A shop machine of 250 kg is rolled by hand on four fixed wheels. Design the piece that holds one wheel under the deck. Datum: the middle of the axle, 50 mm above the floor.

- The wheel is 100 mm in diameter and 40 wide. Its axle sleeve is 72 long overall and takes an M10 bolt.
- The deck is a steel plate with its flat underside 60 mm above the axle.
- With a 25 kg payload and only two wheels touching, one wheel carries 275 x 9.81 / 2 = 1,350 N.
- A levelling foot's round pad, 60 across, moves up and down nearby. Its centre is 75 mm from the axle's middle in the rolling direction and 45 mm sideways.
- Keep at least 25 mm clear of the floor.
- Indoors, with powder dust.
- 600 a year.

The wheel needs support on both sides and a flat seat on the deck, so I fold an inverted U from 4 mm S235, laser-cut with its axle holes.

It is 80 mm wide outside, which leaves 72 between the legs. The sleeve fills that width, so the bolt can be tightened without drawing the legs in. The crown's top lies 60 mm above the axle and is welded to the deck; its underside clears the tyre by 6 mm.

Each leg takes 675 N on a 10 mm bolt: 675 / (10 x 4) = 17 MPa. The fork is 80 mm long, and its corner stays 5 mm from the foot's pad. The legs end 18 mm below the axle, 32 above the floor, with their lower corners cut off.

The model, in FreeCAD:

```python
"""Fork."""

import FreeCAD as App
import Part
from FreeCAD import Vector

SHEET = 2
STRIP = 3
FLAT = 4
PLATE = 6
THICK = 8
BEND_R = {SHEET: 2, STRIP: 3, FLAT: 4, PLATE: 8, THICK: 12}  # inside radius on the brake
CLEAR = {3: 3.4, 4: 4.5, 5: 5.5, 6: 6.6, 8: 9, 10: 11, 12: 13}  # ISO 273 medium, but fine for M12
DECK_TOP = 120
DECK_T = 10
DECK_UNDER = DECK_TOP - DECK_T
WHEEL_D = 100
AXLE_Z = WHEEL_D / 2
FORK_L, FORK_HALF, FORK_NOSE, FORK_KNEE = 80, 40, 18, 4
Y = Vector(0, 1, 0)
SIDES = (-1, 1)


def rounded_block(half, top, r):
    """A block as long as the fork, with its two long top edges rounded."""
    box = Part.makeBox(FORK_L, 2 * half, top + FORK_NOSE, Vector(-FORK_L / 2, -half, -FORK_NOSE))
    edges = [e for e in box.Edges if abs(e.CenterOfMass.z - top) < 0.01 and abs(e.CenterOfMass.x) < 0.01 and abs(e.CenterOfMass.y) > 0.01]
    return box.makeFillet(r, edges)


def make_fork():
    """About the wheel's axle."""
    top = DECK_UNDER - AXLE_Z
    outer = rounded_block(FORK_HALF, top, BEND_R[FLAT] + FLAT)
    inner = rounded_block(FORK_HALF - FLAT, top - FLAT, BEND_R[FLAT])
    fork = outer.cut(inner)
    taper = [(FORK_NOSE, -FORK_NOSE), (FORK_L / 2, -FORK_KNEE), (FORK_L / 2, -FORK_NOSE)]
    for s in SIDES:
        points = [Vector(s * x, -FORK_HALF, z) for x, z in taper]
        corner = Part.Face(Part.makePolygon(points + points[:1]))
        fork = fork.cut(corner.extrude(Y * (2 * FORK_HALF)))
    axle = Part.makeCylinder(CLEAR[10] / 2, 2 * FORK_HALF, Vector(0, -FORK_HALF, 0), Y)
    return fork.cut(axle).removeSplitter()


result = make_fork()
Part.show(result)
```
